This part holds the outer ring of an index table's main bearing (190.5 mm outside, 12.7 mm high) down on an aluminium housing, through a 1 mm shim of 183 × 190 mm, and carries a 165.1 × 190.5 × 12.7 mm lip seal above it. On a 204 mm circle the housing has six M6 threads at 30° and every 60° on, a 6 mm dowel at 180°, and at 0° an eccentric pin whose 6 mm crank must swing the part about the dowel by up to 0.4 mm. A turning collar, 172 mm across, reaches 17.2 mm above the housing; the tooling plate passes at 34.9 mm, and other screws limit the outside to 230 mm. It takes 373 N m of tilting or 4,200 N sideways, up to 30 K warmer than at assembly; 400 a year.

Bearing, seal and adjustment meet in one ring, turned from thick 6061 tube, 220 mm across and 33.3 mm high. Bearing seat and joint face are cut in one chucking, so the bearing sits square.

The seat is 190.42 mm, 0.08 mm tight, because 30 K of warming takes about 0.065 mm of that grip. A land 183 mm in bore presses the shim. It starts 13.67 mm up, so bearing and shim are nipped by 0.03 mm. The seal's floor is at 20.3 mm, clear of the turning collar.

Tilting puts 4 × 373 / (0.204 × 6) = 1.2 kN on the worst screw. The 7 mm screw holes let the ring swing. The dowel has a round hole; the crank has a slot, 8 × 6 mm, long toward the dowel, so it pushes the ring only sideways. The sunk screw heads leave a thin 1.25 mm wall beside the seal.

CAD program (FreeCAD, mm):

```python
"""Retainer ring."""

import math

import FreeCAD as App
import Part
from FreeCAD import Vector

MOUTH, EDGE = 0.3, 0.5  # chamfers: on holes, and on edges
OUTPUT_TIGHT = 0.08
SHIM = 1  # the nominal thickness: each shim is ground to what its stack measures, from 0.6 to 1.4
NIP = 0.03  # by which the shimmed retainer ring presses the bearing's outer ring
DIAL_SEAL = (165.1, 190.5, 12.7)
OUTPUT_BEARING = (165.1, 190.5, 12.7)  # four-point contact
DIAL_SEAL_SINK = 0.3
RING_R, RING_H = 110, 33.3
RING_LAND_R = 91.5
RING_CIRCLE, RING_SCREWS, RING_GRIP, RING_HOLE, RING_COUNTERBORE = 204, 6, 14, 7, 11
RING_DOWEL = (6, 24)
RING_DOWEL_RELIEF = 7
ECCENTRIC_SEAT = 8
HOLE_ANGLE = 30

Z_AXIS = Vector(0, 0, 1)


def polar(radius, angle, z=0):
    return Vector(radius * math.cos(math.radians(angle)), radius * math.sin(math.radians(angle)), z)


def half_section(*points):
    """The section (radius, z) of a piece that is round about z."""
    corners = [Vector(r, 0, z) for r, z in points]
    return Part.Face(Part.makePolygon(corners + corners[:1]))


def bored(d, depth, lead_in):
    """A flat-bottomed seat with its lead-in, from z = 0 down."""
    section = half_section((0, 0), (d / 2 + lead_in, 0), (d / 2, -lead_in), (d / 2, -depth), (0, -depth))
    return section.revolve(Vector(0, 0, 0), Z_AXIS, 360)


def circle_of(z, diameter, count, start):
    return [polar(diameter / 2, start + k * 360 / count, z) for k in range(count)]


def ring_pin_places(z):
    """The eccentric and the dowel."""
    return circle_of(z, RING_CIRCLE, 2, 0)


def slot(centre, length, width):
    """A flat slot along x, with its overall length."""
    r, half = width / 2, (length - width) / 2
    a, b = centre + Vector(-half, -r, 0), centre + Vector(half, -r, 0)
    c, d = centre + Vector(half, r, 0), centre + Vector(-half, r, 0)
    return Part.Face(Part.Wire([
        Part.LineSegment(a, b).toShape(),
        Part.Arc(b, centre + Vector(length / 2, 0, 0), c).toShape(),
        Part.LineSegment(c, d).toShape(),
        Part.Arc(d, centre + Vector(-length / 2, 0, 0), a).toShape(),
    ]))


seat, bore, land = (OUTPUT_BEARING[1] - OUTPUT_TIGHT) / 2, DIAL_SEAL[1] / 2, RING_LAND_R
bearing_top, seal_floor = OUTPUT_BEARING[2] + SHIM - NIP, RING_H - DIAL_SEAL[2] - DIAL_SEAL_SINK
eccentric, dowel = ring_pin_places(0)
rim = 1.2  # chamfer on the outer top edge

ring = half_section(
    (seat + EDGE, 0), (RING_R - EDGE, 0), (RING_R, EDGE),
    (RING_R, RING_H - rim), (RING_R - rim, RING_H),
    (bore + EDGE, RING_H), (bore, RING_H - EDGE), (bore, seal_floor),
    (land, seal_floor), (land, bearing_top), (seat, bearing_top), (seat, EDGE),
).revolve(Vector(0, 0, 0), Z_AXIS, 360)

cuts = []
for place in circle_of(RING_H, RING_CIRCLE, RING_SCREWS, HOLE_ANGLE):
    cuts.append(Part.makeCylinder(RING_HOLE / 2, RING_H + 2, Vector(place.x, place.y, -1)))
    cuts.append(bored(RING_COUNTERBORE, RING_H - RING_GRIP, MOUTH).translated(place))
for place in ring_pin_places(RING_H):
    cuts.append(bored(RING_DOWEL_RELIEF, RING_H - RING_GRIP, MOUTH).translated(place))

# The dowel's hole and the eccentric's slot
cuts.append(Part.makeCylinder(RING_DOWEL[0] / 2, RING_GRIP + EDGE, dowel))
cuts.append(slot(eccentric, ECCENTRIC_SEAT, RING_DOWEL[0]).extrude(Vector(0, 0, RING_GRIP + EDGE)))

for tool in cuts:
    ring = ring.cut(tool)

result = ring.removeSplitter()
Part.show(result)
```
